Design the block that joins motor, coupling and screw bearing at the drive end of a precision slide. Datum: the screw's axis in the block's inner face; depth runs toward the motor, y up (mm).

- Bearing 626 (19 x 6), loaded with 50 N of preload plus 20 N of drive, pushed in from the inner face.
- NEMA 17 motor, 42 square: pilot 22, M3 threads 4.5 deep at ±15.5, shaft 15 long.
- Coupling 16 x 18 between screw and motor shaft, starting at depth 9; set screws at depths 12.5 and 23.5 are tightened from above.
- Bed: floor at y −26, trough 52.4 wide, M4 screws from below at ±21, depth 17.5.
- Slide cover: M3 screws into both flanks, at y 0, depth 5.
- A socket cover sits on top of one slide's block: M3 at depths 5.5 and 19.5, ±21.5 sideways.
- A sensor lead 3 mm thick passes through near the floor.
- Two per instrument, 200 a year.

Screw and motor must share an axis, so both seats belong in one solid piece, milled from aluminium 6061. The bearing seat is bored from the inner face. From the other side comes a chamber 22.1 wide and 27 deep. It centres the motor's pilot and houses the coupling, which takes up what error is left.

The block is 35 thick: 6 for the bearing, a 2 mm web with a 14 mm hole that bears on the outer ring, and 27 for coupling and pilot. The motor's shaft then ends at depth 20, 7 mm inside the coupling.

A 16 mm port from the top, centred at depth 18, uncovers both set screws.

The M3 motor screws go in from the inner face, sunk 4 mm. That leaves 31 mm under the head, so a 35 mm screw gets 4 mm of thread without bottoming.

The top is level with the motor at y 21 and gives the socket cover a flat seat. A 5 mm duct at y −22 takes the sensor lead.

The part in FreeCAD (millimetres):

```python
"""Motor block."""

import FreeCAD as App
import Part
from FreeCAD import Vector

TRAVEL = 120
AXIS_Z = 33
TABLE_L = 44
BLOCK_X = (TRAVEL + TABLE_L) / 2
BLOCK_W = 52
BLOCK_CHAMFER = 2
MOTOR_BLOCK_T = 35
MOTOR_TOP = 21
BED_T = 7
BLOCK_SCREW_Y = 21
HOOD_SCREW = 5
HOOD_TAP = 6
BEARING_D = 19
BEARING_W = 6
SHOULDER_D = 14
MOTOR_SINK = 4
CHAMBER_D = 22.1
CHAMBER_DEEP = 27
MOTOR_HOLES = [(x, y) for x in (-15.5, 15.5) for y in (-15.5, 15.5)]
OLDHAM_L = 18
OLDHAM_X = BLOCK_X + 9
PORT_X, PORT_D, DUCT_Z, DUCT_D = OLDHAM_X + OLDHAM_L / 2 - BLOCK_X, 16, 11, 5  # ways for the coupling's key and for the home switch's lead
LID_TAP = 7
LID_SCREWS = [(x, y) for x in (5.5, 19.5) for y in (-21.5, 21.5)]
PITCH, CORE, CLEAR = {3: 0.5, 4: 0.7, 5: 0.8, 6: 1}, {3: 2.5, 4: 3.3, 5: 4.2, 6: 5}, {3: 3.4, 4: 4.5, 5: 5.5, 6: 6.6}
TAP_DEEP = 10
SINK_D = {3: 6, 4: 8, 6: 11}
X, Y, Z = Vector(1, 0, 0), Vector(0, 1, 0), Vector(0, 0, 1)


def span(x, y, z):
    """A box between pairs of limits."""
    return Part.makeBox(x[1] - x[0], y[1] - y[0], z[1] - z[0], Vector(x[0], y[0], z[0]))


def tapped(size, depth, point, way):
    """A blind tapped hole from the point along way, drilled three pitches deeper."""
    return bore(size, depth, point, way).fuse(bore(CORE[size], depth + 3 * PITCH[size], point, way))


def bore(d, depth, point, way):
    """A flat-bottomed hole from the point along way."""
    return Part.makeCylinder(d / 2, depth, point, way)


def sunk(size, depth, point, way):
    """A through hole from the point along way, counterbored for a cap screw."""
    return bore(CLEAR[size], 50, point, way).fuse(bore(SINK_D[size], depth, point, way))


def bearing_block(thick, top, seat):
    """The origin is on the screw's axis, in the face toward the table; y is up."""
    block = span((-BLOCK_W / 2, BLOCK_W / 2), (BED_T - AXIS_Z, top), (-thick, 0))
    corners = [e for e in block.Edges
               if abs(e.CenterOfMass.y - top) < 1e-3 and abs(abs(e.CenterOfMass.x) - BLOCK_W / 2) < 1e-3]
    block = block.makeChamfer(BLOCK_CHAMFER, corners)
    block = block.cut(bore(SHOULDER_D, thick, Vector(0, 0, 0), -Z))
    block = block.cut(bore(BEARING_D, seat, Vector(0, 0, 0), -Z))
    for s in (-1, 1):
        block = block.cut(tapped(4, TAP_DEEP, Vector(s * BLOCK_SCREW_Y, BED_T - AXIS_Z, -thick / 2), Y))
        block = block.cut(tapped(3, HOOD_TAP, Vector(s * BLOCK_W / 2, 0, -HOOD_SCREW), X * -s))
    return block


block = bearing_block(MOTOR_BLOCK_T, MOTOR_TOP, BEARING_W)
block = block.cut(bore(CHAMBER_D, CHAMBER_DEEP, Vector(0, 0, -MOTOR_BLOCK_T), Z))  # centres the NEMA 17 pilot; the coupling takes up the rest
for x, y in MOTOR_HOLES:
    block = block.cut(sunk(3, MOTOR_SINK, Vector(x, y, 0), -Z))
block = block.cut(bore(DUCT_D, MOTOR_BLOCK_T, Vector(0, DUCT_Z - AXIS_Z, 0), -Z))
block = block.cut(bore(PORT_D, MOTOR_TOP, Vector(0, MOTOR_TOP, -PORT_X), -Y))
for x, y in LID_SCREWS:
    block = block.cut(tapped(3, LID_TAP, Vector(y, MOTOR_TOP, -x), -Y))

result = block.removeSplitter()
Part.show(result)
```
